Between the hub of a prosthetic knee and each ear of its frame, something must take side load and keep aluminium off aluminium. The hub's end has a recess 22 mm in diameter and 0.7 mm deep; measured from its floor, the ear's anodised face stands 1.3 mm away, a 14 mm axle passes through the middle, and the floor gives support only outside 20.6 mm, because a bearing bore lies within. Below the axle the ear's face runs into a stop ledge through a rounding of 6.5 mm radius, which starts 9.9 mm from the axle's middle and rises toward the hub. Expect 200 N of side push from a 125 kg wearer, swings of up to 125 degrees thousands of times a day, water and no regular greasing, with no more than 0.4 mm of total side play over the two ends; we need 3,000 a year.

Acetal slides dry on anodised aluminium and hardly swells in water, which matters when the play is tenths of a millimetre. A plain ring is quickest turned from rod and parted off.

At 1.2 mm thick it leaves 0.1 mm to the ear's flat face. But at the washer's rim, 11 mm from the middle, the ledge's rounding already stands 0.1 mm proud, so a square rim would touch it and leave no side play. The outer face is therefore bevelled from 21 mm diameter outward, 0.2 mm deep at the rim. Where the bevel begins, the rounding stands only 0.03 mm proud, which leaves 0.07 mm of play, or 0.14 mm over both ends. Once the acetal has worn by that 0.03 mm, it is 0.2 mm over both ends, half of what is allowed. A bevel from 19.8 mm, where the rounding starts, would clear it altogether, but the ear would then press only inside the floor's support and dish the washer into the bearing bore. The washer stands 0.5 mm out of the recess, and the hub itself never touches.

The outside is 22.08 mm, a light press in the 22 mm recess, so the washer turns with the hub and rubs only on the ear. A 0.3 mm chamfer leads it in. The bore is turned to 14.2 mm; the press closes it by about 0.08 mm, so it clears the axle by about 0.06 mm all round.

The support is narrow: the floor begins at 20.6 mm and the bevel at 21 mm, and only between them does the ear press straight over the floor. There are 13 mm², so once the washer has bedded in, 200 N presses it with 15 MPa, under a quarter of the 65 MPa or so at which acetal yields. A new washer meets only the rounding, on 3 mm² at most below the axle, and there 200 N comes to 67 MPa or more: the spot yields and wears until, 0.03 mm down, the ear's flat face bears too.

The part in CadQuery (millimetres):

```python
"""Thrust washer."""

import cadquery as cq

AXLE_D = 14
WASHER_D = 22
WASHER_T = 1.2
# The bevel at the outer face's rim clears the rounding of the ear's stop ledge; it begins outside the bearing bore, so that the floor still backs the face.
WASHER = [(AXLE_D / 2 + 0.1, 0), (WASHER_D / 2 - 0.25, 0), (WASHER_D / 2 + 0.04, 0.3), (WASHER_D / 2 + 0.04, WASHER_T - 0.2), (WASHER_D / 2 - 0.5, WASHER_T), (AXLE_D / 2 + 0.1, WASHER_T)]

result = cq.Workplane("XZ").polyline(WASHER).close().revolve(360, (0, 0), (0, 1))
```
